Users of a pen plotter change pens by hand, without a tool. An M3 x 20 hexagon-head screw presses the pen into its holder, and this part lets fingers turn that screw.

- The screw's head is 5.5 mm across flats and 2 mm high.
- With the thinnest pen, 7 mm of the screw is free between the underside of its head and the holder's face. Whatever sits there must not touch the holder before the pen is tight.
- Finger-tight is about 0.1 N m.
- The part must stay on the screw when the screw is taken right out.
- Order quantity: 200 a year.

The hexagon head can carry the torque, so the knob only has to key onto it. A pocket 5.8 mm across flats and 2.4 deep takes the head fully. Below it a floor 4.6 mm thick has a 3.2 mm hole for the shank.

A thin M3 nut, at most 1.8 mm high, clamps that floor against the head and keeps the knob on the screw. Floor and nut make at most 6.4 mm of the 7 mm available, so at least 0.6 mm is left with the thinnest pen.

The knob is 12 mm across and 7 high, with ten shallow grooves for grip. At its rim 0.1 N m needs 17 N from the fingers. Edges have a 0.8 mm chamfer.

I print it solid in PETG with the pocket upward, so the hexagon needs no support. Layers of 0.1 mm keep the small chamfers smooth, and a brim holds the narrow base to the bed.

The part in CadQuery (millimetres):

```python
"""Knob."""

import cadquery as cq

M3_NUT_POCKET = 5.8
KNOB_D = 12
KNOB_H = 7
KNOB_RIBS = 10
KNOB_FLOOR = 4.6

envelope = (
    cq.Workplane("XZ")
    .polyline([
        (0, 0),
        (KNOB_D / 2 + 0.1 - 0.9, 0),
        (KNOB_D / 2 + 0.1, 0.9),
        (KNOB_D / 2 + 0.1, KNOB_H - 0.9),
        (KNOB_D / 2 + 0.1 - 0.9, KNOB_H),
        (0, KNOB_H),
    ])
    .close()
    .revolve(360, (0, 0, 0), (0, 1, 0))
)

# the screw's head keys in, and a thin nut clamps the floor
pocket = (
    cq.Workplane("XY")
    .workplane(offset=KNOB_FLOOR)
    .polygon(6, M3_NUT_POCKET, circumscribed=True)
    .extrude(KNOB_H)
    .rotate((0, 0, 0), (0, 0, 1), 30)
)

knob = (
    cq.Workplane("XY")
    .circle(KNOB_D / 2)
    .extrude(KNOB_H)
    .faces(">Z")
    .workplane()
    .polarArray(KNOB_D / 2 + 0.4, 0, 360, KNOB_RIBS)
    .circle(1)
    .cutThruAll()
    .intersect(envelope)
    .faces(">Z")
    .workplane()
    .hole(3.2)
    .cut(pocket)
)

result = knob
```
